Inside a truck's front beam a slider carries a locking tongue, and a spring pushes it outward. Design the fixed block that backs the spring, stops the slider, and guides a safety pin.

The datum is the plane where the slider must stop; the block lies inward of it. The room is 36 high and 12 deep, between the beam's front wall and the sliding tongue. Everything is centred in height.
- Spring: 8 outside, along the beam, closed solid at 16. The slider's own pocket holds 10 of it. It presses with up to 28 N.
- Front wall: a 5.5 hole, 15 from the datum.
- Safety pin: 12 in diameter, 32 from the datum. It slides 3.5 from front to rear through the block.

The tongue rubs along the block's rear face, without grease. We need 6,000 a year.

Two parts slide on this block dry and the forces are small, so I mould it in acetal.

It is 41 long, 32 high and 11.7 thick, which leaves 0.3 play in the depth of 12. The end face is the slider's stop. The spring's pocket in it is 9 wide and 10 deep. With the slider's 10, the spring has 20 when the two meet, 4 more than its solid length.

An M5 thread goes through the block at 15, behind the pocket's floor. At 32 a boss 16 across carries a 12.3 bore through the full thickness for the pin.

A solid block would sink and warp. I leave a 2.5 web in the middle plane and hollow out both sides around a spine 12 high, which holds pocket, thread and boss. Outer walls are 2.5, the faces have 1 degree of draft, and the inner corners at the web are rounded by 0.7.

The model, in build123d:

```python
"""Spring seat. Its face toward the slider lies on x = 0; it also guides the locking bolt."""

from math import acos, radians, sin, tan
from build123d import *

X, Y, Z = Vector(1, 0, 0), Vector(0, 1, 0), Vector(0, 0, 1)
UP = (Align.CENTER, Align.CENTER, Align.MIN)
SIDES = (-1, 1)
TONGUE_TRAVEL = 15
HANDLE_Y = 225
SLIDER_L, SLIDER_T, SLIDER_H, SEAT_L, SEAT_POCKET, POCKET_D, MOULD_WALL, MOULD_FILLET, DRAFT = 120, 11.7, 32, 41, 10, 9, 2.5, 0.7, 1
SEAT_Y = HANDLE_Y - SLIDER_L / 2 - TONGUE_TRAVEL
SEAT_SCREW_Y = SEAT_Y - 15
BOLT_Y = 118
BOLT_D = 12
BOLT_PLAY = 0.3


def outline(*corners):
    """A closed outline through corners (u, v), or (u, v, radius) where one is rounded."""
    points, runs = [Vector(*c[:2]) for c in corners], []
    for k, c in enumerate(corners):
        p = points[k]
        if len(c) < 3:
            runs.append((p,))
            continue
        back, on = (points[k - 1] - p).normalized(), (points[(k + 1) % len(points)] - p).normalized()
        half = acos(back.dot(on)) / 2
        leg, rise = c[2] / tan(half), c[2] / sin(half) - c[2]
        runs.append((p + back * leg, p + (back + on).normalized() * rise, p + on * leg))
    if sum(a.cross(b).Z for a, b in zip(points, points[1:] + points[:1])) < 0:
        runs = [run[::-1] for run in runs[::-1]]
    with BuildSketch() as sketch:
        with BuildLine():
            for run, following in zip(runs, runs[1:] + runs[:1]):
                if len(run) == 3:
                    ThreePointArc(*run)
                if (following[0] - run[-1]).length > 1e-6:
                    Line(run[-1], following[0])
        make_face()
    return sketch.sketch


def oblong(u0, u1, v0, v1, *radius):
    return outline((u0, v0, *radius), (u1, v0, *radius), (u1, v1, *radius), (u0, v1, *radius))


def at_z(z):
    return Plane.XY.offset(z)


def facing(x, y, z, way):
    """A place whose z axis points along way."""
    return Location(Plane((x, y, z), x_dir=Y if abs(way.Y) < 0.5 else X, z_dir=way))


def spring_pocket(x, way, out=0):
    """The drafted pocket for a tongue's spring, in a face at x that looks way."""
    mouth, floor, slope = x + way * out, x - way * SEAT_POCKET, tan(radians(DRAFT))
    return outline((mouth, 0), (mouth, POCKET_D / 2 + out * slope), (floor, POCKET_D / 2 - SEAT_POCKET * slope, 0.3), (floor, 0))


def make_ribbed_block(x0, x1, bays, *middle):
    """A moulded block with a web on z = 0: a row of pockets along each side, and those given by their ends along the middle."""
    step, spine = (x1 - x0 - MOULD_WALL) / bays, POCKET_D / 2 + 1.5
    pockets = [(x0 + MOULD_WALL + k * step, x0 + (k + 1) * step, s * spine, s * (SLIDER_H / 2 - MOULD_WALL)) for k in range(bays) for s in SIDES]
    with BuildPart() as block:
        extrude(oblong(x0, x1, -SLIDER_H / 2, SLIDER_H / 2, 2), SLIDER_T / 2, taper=DRAFT)
        for pocket in (*pockets, *[(*ends, MOULD_WALL - spine, spine - MOULD_WALL) for ends in middle]):
            extrude(at_z(SLIDER_T / 2) * oblong(*pocket, 0.9), (MOULD_WALL - SLIDER_T) / 2, taper=DRAFT, mode=Mode.SUBTRACT)
        fillet(block.edges().filter_by_position(Axis.Z, MOULD_WALL / 2 - 0.1, MOULD_WALL / 2 + 0.1), MOULD_FILLET)
        mirror(about=Plane.XY)
    return block.part


screw_hole = 5

guide, lean = BOLT_D / 2 + 2, SLIDER_T / 2 * tan(radians(DRAFT))
with BuildPart() as seat:
    add(make_ribbed_block(-SEAT_L, 0, 1, (BOLT_Y - SEAT_Y + guide + 0.3, SEAT_SCREW_Y - SEAT_Y - 4.8)))
    with Locations(*[facing(BOLT_Y - SEAT_Y, 0, 0, s * Z) for s in SIDES]):
        Cone(guide + lean, guide, SLIDER_T / 2, align=UP)
    revolve(spring_pocket(0, 1), Axis.X, mode=Mode.SUBTRACT)
    with Locations((SEAT_SCREW_Y - SEAT_Y, 0)):
        Hole(screw_hole / 2)
    with Locations((BOLT_Y - SEAT_Y, 0)):
        Hole((BOLT_D + BOLT_PLAY) / 2)

result = seat.part
```
